Two door hinges screw to the front lip of a thin cabinet wall, which needs a stiff backing. Datum: x outward and y rearward from the hinge axis, z from the ground.

- The wall's outer face is at x = -10. Its 1.2 mm lip runs outward, with its rear face at y = 30.2.
- The wall has 4.1 mm holes at y = 40.2, z = 145, 185, 285, 460, 595, 715 and 780. At z = 780 a second sheet lies inside the wall.
- Hinge blocks sit on the lip's front. Their M4 screws come from behind at x = 0, z = 243, 257, 671 and 685.
- A load down on the open door makes each hinge pull or push with 115 N; one may also take 130 N down, on its axis. A push past the door's stop instead loads the lower hinge with 390 N, rearward and toward the wall.
- Room: outward to x = 15; z = 130 to 810, where a rivet head on the wall's outer face begins.
- Indoor use; 5,000 a year.

A standard square steel tube, 20 x 20 x 2 mm, fills the corner between wall and lip and needs only sawing, jig drilling and zinc plating. It is 658 mm long, so one piece backs both hinges.

Under a load down on the door, the worst bending is at the upper hinge, between rivets at z = 595 and 715. The pull gives 115 x 83 x 37 / 120 = 2.9 N·m, and the weight, 40 mm ahead of the tube's middle, adds 5.2 N·m. With the screw holes taken out, the section modulus is about 430 mm³, so the stress is near 19 MPa. A push past the stop bends the tube at the lower hinge, between rivets at z = 185 and 285, and stays below 40 MPa. The tube is chosen for a firm seat more than for strength.

The hinge screws bear inside the front wall through 4.5 mm holes. Opposite each, a 9 mm hole in the rear wall lets the 8 mm head and the driver through. Blind rivets hold the tube to the wall, since its inside cannot be reached.

The part in CadQuery (millimetres):

```python
"""Hinge post. x runs from the cabinet's middle, outward being -x; the hinge axis is at x = -219, y = 21; z is from the ground."""

import cadquery as cq

HALF = 210
T = 1.2
SKIN = 1
RIVET_HOLE = 4.1
CLEAR = 4.5
WALL_X = HALF - SKIN
INSIDE = WALL_X - T
WALL_FRONT = 50
HINGE_X = -219
HINGE_Z = (264, 692)
HINGE_HOLES = (-7, -21)
POST, POST_WALL, POST_Z = 20, 2, (132, 790)     # square tube behind the hinges
POST_MIDDLE = WALL_FRONT + T + POST / 2
POST_RIVETS = [(POST_MIDDLE, z) for z in (145, 185, 285, 460, 595, 715)]
POST_TIE = (POST_MIDDLE, 780)       # through the second sheet, the wall and the tube's near side
HINGE_SCREWS = [(HINGE_X, z + dz) for z in HINGE_Z for dz in HINGE_HOLES]


def drill(plane, places, d, depth=4):
    """Clearance holes under fasteners."""
    return plane.pushPoints(places).circle(d / 2).extrude(depth)


high = POST_Z[1] - POST_Z[0]
foot = cq.Workplane("XY", origin=(HINGE_X, POST_MIDDLE, POST_Z[0]))
bore = (
    foot.rect(POST - 2 * POST_WALL, POST - 2 * POST_WALL)
    .extrude(high)
    .edges("|Z")
    .fillet(POST_WALL)
)

inner_side = cq.Workplane("YZ", origin=(-INSIDE, 0, 0))
front_wall = cq.Workplane("XZ", origin=(0, WALL_FRONT + T + POST_WALL, 0))
rear_wall = cq.Workplane("XZ", origin=(0, WALL_FRONT + T + POST, 0))

result = (
    foot.rect(POST, POST)
    .extrude(high)
    .edges("|Z")
    .fillet(2 * POST_WALL)
    .cut(bore)
    .cut(drill(inner_side, POST_RIVETS + [POST_TIE], RIVET_HOLE, -6))
    .cut(drill(front_wall, HINGE_SCREWS, CLEAR))
    .cut(drill(rear_wall, HINGE_SCREWS, 9))       # the screws and their driver pass the rear wall
)
```
